A centrifuge rotor has holes for 1.5 ml tubes, and users also want to spin 0.5 ml tubes in it. Design the sleeve that goes between.

Datum: top of the sleeve, on its axis. The rotor's hole is 11.1 mm, tilted 40°, with a flat seat for a 13 mm rim. The small tube needs a hole of 8.1 mm and hangs by its own rim; makes differ in length. At 6,000 rpm a full one of about 1.1 g pulls outward with 14 N.

In storage, rubber cheeks with a 10 mm mouth and a 10.7 mm seat, 18 mm long, grip the body. Users may autoclave the sleeves at 121 °C. Eight go with each machine, so 160,000 a year.

Autoclaving rules out ABS, so the sleeve is polypropylene, injection moulded. At 160,000 a year it should need no slides: one tapered pin forms the bore, and the mould parts under the rim.

Outside it copies a 1.5 ml tube: a 10.8 mm body, 0.3 mm smaller than the hole, and a 13 mm rim that takes the pull along the tube. The rim is 3.5 mm high, which gives fingers something to hold.

The bore narrows from 8.3 to 7.9 mm, about the 8.1 mm asked for, with a wider mouth to lead the tube in. The body tapers with it, so the wall stays near 1.3 mm from the rim down and cools evenly.

The sleeve is 25 mm long and open below, so a longer tube's tip simply passes through.

CAD program (FreeCAD, mm):

```python
"""Adapter."""

import FreeCAD as App
import Part
from FreeCAD import Vector

TUBE_D = 10.8
TUBE_RIM_D = 13
ADAPTER_L, ADAPTER_RIM, ADAPTER_BORE = 25, 3.5, 8.1  # tube 0.5 hole

bore, body, rim = ADAPTER_BORE / 2, TUBE_D / 2, TUBE_RIM_D / 2  # outside as tube 1.5
points = [(bore + 0.6, 0), (bore + 0.1, -0.5), (bore - 0.12, -ADAPTER_L), (body - 0.2, -ADAPTER_L), (body, -ADAPTER_RIM),
          (rim, -ADAPTER_RIM), (rim - 0.05, -0.6), (rim - 0.6, 0)]
profile = Part.Face(Part.makePolygon([Vector(x, 0, z) for x, z in points + points[:1]]))
adapter = profile.revolve(Vector(0, 0, 0), Vector(0, 0, 1), 360)

result = adapter
Part.show(result)
```
